Lid of a drone's battery bay, which also carries an aerial stalk. Datum: hatch seat, centreline, nose toward −y; mm.
- Hatch outline: (±53, −116), (±78, −10), (±70, 125), (±48, 205), radii 27, 260, 260, 36. A rim fills the outer 4.5.
- Opening 10 inside the outline, through a ledge whose top is 1.1 and underside 3.6 below the seat.
- Foam gasket on the ledge, 7 to 10 inside the outline: squeeze it from 4 to 2.4 all round, against up to 100 N.
- Battery strap: M5 thread at y = 146, top 7 below the seat, axis 1.6° off square. Thumb screw 22 across, O-ring 8 × 2.
- Leads reach 1.3 below the seat from y 0 to 35, 6.6 at y 55, 8.6 at y −15 and 4 at y 146.
- Stalk foot 42 × 18 at y = 181, z = 7; 2.9 screws at x ±13; 6 lead hole.
- No tools; IP64; 150 a year.

The gasket needs an even squeeze from a lid held at only two points, so bending stiffness decides the shape. A domed crown, about 2.75 mm thick in the middle, is backed by a 3 mm skirt inside the opening and four cross ribs. The skirt clears the opening by 1.5 mm and is deepest, 18 mm below the seat, toward the middle of the long sides. The ribs stop above the leads.

At the front a tongue 28 mm wide hooks under the ledge. At the rear a 12 mm column stands on the battery strap round the M5 screw, so tightening ends on a firm stop instead of crushing the foam. A groove under the screw's head takes the O-ring.

A flat pad at z = 7 seats the stalk. The hooked tongue would need a slide in a mould; sintered PA12 makes it in one piece with the rest, and paint finishes it.

The model, in FreeCAD:

```python
"""Cover. Its origin is the hatch seat at y = 0. Only BELLY, FLOOR, SEAT_Z, KNOB_Z and STRAP_Z count from the fuselage's seam, 29 below that."""

import FreeCAD as App
import Part
from FreeCAD import Vector

SKIN = 2.5
BELLY = -94
FLOOR = BELLY + SKIN
HATCH = [(53, -116, 27), (78, -10, 260), (70, 125, 260), (48, 205, 36)]  # half the rim's outline: x, y, radius
SEAT_Z, SEAT_FALL = 29, 1.6  # the hatch's seat at y = 0, and its slope to the tail in degrees
RIM_W = 4.5
LEDGE_W = 10
GASKET_SET = 2.4
COVER_LIFT = 1.3  # of its edge over the seat
LEDGE_SINK = GASKET_SET - COVER_LIFT
COVER_DOME = [(1, 0), (0.99, 1.6), (0.96, 3), (0.91, 4), (0.87, 5), (0.83, 7.5), (0.75, 10), (0.6, 12), (0.45, 13.2), (0.3, 14), (0.15, 14.45), (0.03, 14.6)]  # share of the outline, height
COVER_ROOM = [(0.91, -1), (0.86, 2), (0.8, 5.3), (0.73, 7.7), (0.6, 9.5), (0.45, 10.6), (0.3, 11.3), (0.15, 11.7), (0.03, 11.85)]
COVER_MID_Y = 40
COVER_RIDGE, COVER_EAVES = 0.009, (5, 2.4)  # for each millimetre from its ridge the crown loses this share of what stands above these heights, outside and inside
KNOB_Y = 146
KNOB_Z = 39
KNOB_D = 22
COVER_SKIRT_T, COVER_SKIRT_PLAY = 3, 1.5  # the skirt's wall, and its gap to the opening
COVER_SKIRT = [(-110, -9), (-85, -9), (-30, -14), (0, -18), (110, -18), (150, -10)]  # y and lower edge
COVER_RIBS = [(-85, 3, -9), (-15, 3, -7), (55, 3, -4), (KNOB_Y, 6, -3)]  # across, over the leads: y, thickness and lower edge
KNOB_GROOVE = (7.6, 13, 1.5)
STALK_Y = 181
STALK_Z = 7
STALK_SCREW_X = 13
PACK = (90, 165, 98)  # 12 cells in series, 15.5 Ah
TRAY_T = 3.5
PAD_SET = 2
STRAP_T = 6
STRAP_Z = FLOOR + TRAY_T + PAD_SET + PACK[2]


def outline(corners, inset=0):
    """The edges of a convex outline through corners (x, y, radius), counterclockwise, moved in by the inset."""
    points = [Vector(x, y, 0) for x, y, radius in corners]
    arcs = []
    for k, (x, y, radius) in enumerate(corners):
        a = (points[k] - points[k - 1]).normalize()
        b = (points[(k + 1) % len(points)] - points[k]).normalize()
        inward = (b - a).normalize()
        centre = points[k] + inward * (2 * radius / (a + b).Length)
        r = radius - inset
        arcs.append((centre + Vector(a.y, -a.x, 0) * r, centre - inward * r, centre + Vector(b.y, -b.x, 0) * r))
    edges = []
    for arc, following in zip(arcs, arcs[1:] + arcs[:1]):
        edges.append(Part.LineSegment(arc[2], following[0]).toShape())
        edges.append(Part.Arc(*following).toShape())
    return edges


def both_sides(half):
    return half + [(-x, *rest) for x, *rest in half[::-1]]


def across(points, half):
    """A solid with the section (y, z), reaching half to each side of the middle."""
    corners = [Vector(-half, y, z) for y, z in points]
    return Part.Face(Part.makePolygon(corners + corners[:1])).extrude(Vector(2 * half, 0, 0))


def between(rows, at):
    """The row at a place, on curves through the given rows that never overshoot them."""
    k = min(max(sum(r[0] <= at for r in rows) - 1, 0), len(rows) - 2)
    rate = lambda i: [(v - u) / (rows[i + 1][0] - rows[i][0]) for u, v in zip(rows[i], rows[i + 1])]
    slope = lambda i: [2 * p * q / (p + q) if p * q > 0 else 0 for p, q in zip(rate(max(i - 1, 0)), rate(min(i, len(rows) - 2)))]
    h = rows[k + 1][0] - rows[k][0]
    t = (at - rows[k][0]) / h
    return [
        (1 + 2 * t) * (1 - t) ** 2 * a + t * (1 - t) ** 2 * h * p + t * t * (3 - 2 * t) * b + t * t * (t - 1) * h * q
        for a, b, p, q in zip(rows[k], rows[k + 1], slope(k), slope(k + 1))
    ]


def steps(start, end, count):
    return [start + (end - start) * k / count for k in range(count + 1)]


def skin(ring, stations):
    """A smooth solid through the sections ring(station)."""
    wires = []
    for station in stations:
        points = ring(station)
        curve = Part.BSplineCurve()
        curve.interpolate(Points=points, PeriodicFlag=True, Parameters=[float(k) for k in range(len(points) + 1)])
        wires.append(Part.Wire([curve.toShape()]))
    return Part.makeLoft(wires, True, False, False, 8)


def refined(shape):
    """The shape with its split faces merged, where that leaves it sound."""
    merged = shape.removeSplitter()
    return merged if merged.isValid() and abs(merged.Volume - shape.Volume) < 1 else shape


SEAT = App.Placement(Vector(0, 0, SEAT_Z), App.Rotation(Vector(1, 0, 0), -SEAT_FALL))


def hatch(inset=0):
    return outline(both_sides(HATCH), inset)


def hatch_block(inset):
    """The room within the hatch's outline, 30 up and down."""
    face = Part.Face(Part.Wire(hatch(inset)))
    return face.translated(Vector(0, 0, -30)).extrude(Vector(0, 0, 60))


def hatch_points(inset, count):
    """Points at equal distances along the hatch's outline."""
    edges = hatch(inset)
    pitch = sum(edge.Length for edge in edges) / count
    points, start = [], 0
    for edge in edges:
        end = start + edge.Length
        while len(points) < count and len(points) * pitch < end:
            points.append(edge.valueAt(edge.getParameterByLength(len(points) * pitch - start)))
        start = end
    return points


def dome(rows, eaves):
    """The crown falls away to both sides from a ridge along its middle; the little top is flat."""
    middle, top = Vector(0, COVER_MID_Y, 0), rows[-1][0]
    rim = hatch_points(RIM_W + 0.4, 60)
    plan = lambda share: [middle + (p - middle) * share for p in rim]
    fall = lambda share, high, x: max(high - eaves, 0) * COVER_RIDGE * abs(x) * (1 - top / share)
    ring = lambda row: [p + Vector(0, 0, COVER_LIFT + row[1] - fall(*row, p.x)) for p in plan(row[0])]
    return skin(ring, [between([(k, *row) for k, row in enumerate(rows)], at)[1:] for at in steps(0, len(rows) - 1, 2 * len(rows) - 2)])


knob = SEAT.inverse() * App.Placement(Vector(0, KNOB_Y, KNOB_Z), App.Rotation())
front, hook, skirt = HATCH[0][1] + LEDGE_W, -LEDGE_SINK - SKIN - 0.1, LEDGE_W + COVER_SKIRT_PLAY

# a skirt and cross ribs keep the edge down on its gasket between tongue and knob
ribs = across([*COVER_SKIRT, (COVER_SKIRT[-1][0], 20), (COVER_SKIRT[0][0], 20)], 80)
ribs = ribs.cut(hatch_block(skirt + COVER_SKIRT_T))
ribs = refined(ribs.multiFuse([Part.makeBox(160, thick, 30, Vector(-80, y - thick / 2, low)) for y, thick, low in COVER_RIBS]))
ribs = ribs.common(hatch_block(skirt))
ribs = ribs.common(dome([(1, -20), *COVER_DOME[1:]], COVER_EAVES[0]).translated(Vector(0, 0, -1)))

cover = dome(COVER_DOME, COVER_EAVES[0]).cut(dome(COVER_ROOM, COVER_EAVES[1]))

stalk = outline([(x, y, 8) for x, y in [(-23, STALK_Y - 10), (23, STALK_Y - 10), (23, STALK_Y + 10), (-23, STALK_Y + 10)]])
stalk = Part.Face(Part.Wire(stalk)).translated(Vector(0, 0, COVER_LIFT)).extrude(Vector(0, 0, STALK_Z - COVER_LIFT))
cover = refined(cover.fuse(stalk))
cover = refined(cover.cut(Part.makeBox(44, 22, 10, Vector(-22, STALK_Y - 11, STALK_Z))))
for x, radius in [(0, 3), (-STALK_SCREW_X, 1.6), (STALK_SCREW_X, 1.6)]:
    cover = cover.cut(Part.makeCylinder(radius, 100, Vector(x, STALK_Y, -50)))

cover = cover.fuse(ribs)

post = KNOB_Z - STRAP_Z - STRAP_T
boss = Part.makeCylinder(KNOB_D / 2 + 1, 7, Vector(0, 0, -7))
boss = boss.fuse(Part.makeCylinder(6, post - 3, Vector(0, 0, -post)))
cover = cover.fuse(boss.transformed(knob.toMatrix()))
cover = cover.cut(Part.makeCylinder(2.75, 120, Vector(0, 0, -60)).transformed(knob.toMatrix()))
bore, outside, depth = KNOB_GROOVE
groove = Part.makeCylinder(outside / 2, 2 * depth, Vector(0, 0, -depth))
groove = groove.cut(Part.makeCylinder(bore / 2, 4 * depth, Vector(0, 0, -2 * depth)))
cover = cover.cut(groove.transformed(knob.toMatrix()))

# the tongue hooks under the ledge
tongue = across(
    [(front + 3, 3), (front + 9, 3), (front + 9, hook - 3), (front - 4, hook - 3), (front - 4, hook - 1), (front - 2, hook), (front + 3, hook)],
    14,
)
cover = cover.fuse(tongue)

result = cover
Part.show(result)
```
